Under a heat sealer's 200 N this loose block supports a microplate, and it is lifted out by hand and may be autoclaved. It stands on a flat floor inside an opening of 111.4 × 75.4 mm with 4 mm corners; from 2 to 5 mm above that floor the opening widens to a nest of 128.4 × 86.2 mm for the standard footprint of 127.76 × 85.48. One way up it takes a 96-well PCR plate, with wells at 9 mm pitch and A1 at 14.38 and 11.24 mm from the footprint's edges, tubes 6.2 mm across that reach 13 mm below the deck, and a skirt 14 mm deep; the other way up it takes a 384-well plate, whose 108 × 72 mm block of wells sits in a skirt that clears 111 × 75 mm. Yearly need: 1,500.

The block must be flat, stand steam and fit two kinds of plate, so it is milled from 6061 aluminium and left bare. It is 30 mm high and weighs about 0.5 kg.

Its core measures 110.8 × 74.8 mm. That enters the floor opening with 0.3 mm at each side, whichever way up it lies, and also goes inside a plate's skirt. A belt of the standard footprint runs from 4 to 15 mm up. A PCR plate's skirt therefore ends 1 mm above the belt, and the plate rests on its deck.

The 96 holes are 6.6 mm wide and 20 mm deep. The tubes have 0.2 mm of room all round and 7 mm below, so they cannot wedge or take the force. The other face has a recess of 108.4 × 72.4 × 3 mm. With a whole rim it would not take the 384-well plate: the cutter rounds the recess's corners to 3 mm, and the square corners of the block of wells would overlap them by almost 1 mm. The rim is therefore cut away at its four corners, 5 mm in from each side and down to the recess's floor. The rim's straight sides locate the 384 wells, and its floor backs them if they end within 1 mm of the skirt's edge. A groove 2.5 mm deep across each end gives the fingers a grip.

CAD program (CadQuery, mm):

```python
"""Adapter. A PCR plate lies on the land by its deck, with its tubes free in the holes."""

import cadquery as cq

SBS = (127.76, 85.48)
ADAPTER_H, ADAPTER_R, WELLS, WELL_PITCH, WELL_D, WELL_DEPTH = 30, 3, (12, 8), 9, 6.6, 20  # ANSI/SLAS 4
LAND = (110.8, 74.8)
LAND_R = 4
BELT = (4, 15)
GRIP_Z, GRIP_H, GRIP_DEPTH, RECESS, RECESS_R, RECESS_DEPTH = 10, 6, 2.5, (108.4, 72.4), 3, 3
RIM_CUT = 5  # in from each side of the land, at the rim's corners

land = cq.Workplane("XY").rect(*LAND).extrude(ADAPTER_H).edges("|Z").fillet(LAND_R)
belt = (
    cq.Workplane("XY")
    .workplane(offset=BELT[0])
    .rect(*SBS)
    .extrude(BELT[1] - BELT[0])
    .edges("|Z")
    .fillet(ADAPTER_R)
)
# turned over, the rim enters a 384-well plate's skirt and the floor backs its wells
recess = cq.Workplane("XY").rect(*RECESS).extrude(RECESS_DEPTH).edges("|Z").fillet(RECESS_R)
# the block of wells has square corners, which a rounded rim would stop
rim_corners = (
    cq.Workplane("XY", origin=(0, 0, RECESS_DEPTH / 2))
    .rarray(*LAND, 2, 2)
    .box(2 * RIM_CUT, 2 * RIM_CUT, RECESS_DEPTH)
)
grips = (
    cq.Workplane("XY", origin=(0, 0, GRIP_Z))
    .pushPoints([(SBS[0] / 2, 0), (-SBS[0] / 2, 0)])
    .box(2 * GRIP_DEPTH, SBS[1], GRIP_H)
)

adapter = (
    land.union(belt)
    .cut(recess)
    .cut(rim_corners)
    .cut(grips)
    .faces(">Z")
    .workplane(origin=(0, 0, ADAPTER_H))
    .rarray(WELL_PITCH, WELL_PITCH, *WELLS)
    .hole(WELL_D, WELL_DEPTH)
)

result = adapter
```
